If someone tugs the mains cord of our indoor unit, the terminals mustn't feel it. Design the piece that holds the cord down in the control box, 200,000 a year.

The cord is round, 9 mm, with a soft plastic sheath. It passes midway between two posts, at right angles to the line between them. The posts are 6 mm across and 20 mm apart between centres, with 2.3 mm pilot holes. Take their end faces as the datum. The box has a ridge under the cord, 2 mm wide, whose top is 8.5 mm below that datum. The cord must stand a pull of 100 N without slipping. Live parts are close by, so the piece must insulate and must not feed a fire.

To hold 100 N between two faces, with a friction of 0.3, the clamp must press with 100 / (2 x 0.3) = 167 N. It works as a small beam on two screws, 20 mm apart.

PA6-GF30 in a V0 grade is stiff, insulates and puts itself out; it is injection moulded from one side gate. The bar is 28 x 8 x 2.8 mm with round ends. Its bending stress at mid-span is 167 x 20 / 4 / 10.5 mm³ = 80 MPa, without counting the rib, which this material carries. The 3.4 mm holes pass 2.9 mm tapping screws.

Under the bar, a rib 11 mm long, 1.6 wide and 0.8 high lies across the cord, opposite the box's ridge. With the bar down on the posts, 7.7 mm is left for a 9 mm cord, so the sheath is squeezed by 1.3 mm and bitten from both sides. The grip is to be proved by a pull test.

CAD program (CadQuery, mm):

```python
"""Cord clamp."""

import cadquery as cq

CLAMP_HOLES = 20

part = (
    cq.Workplane("XY")
    .slot2D(CLAMP_HOLES + 8, 8)
    .extrude(2.8)
    .cut(
        cq.Workplane("XY")
        .pushPoints([(-CLAMP_HOLES / 2, 0), (CLAMP_HOLES / 2, 0)])
        .circle(1.7)
        .extrude(2.8)
    )
    .union(cq.Workplane("XY").rect(11, 1.6).extrude(-0.8))
)

result = part
```
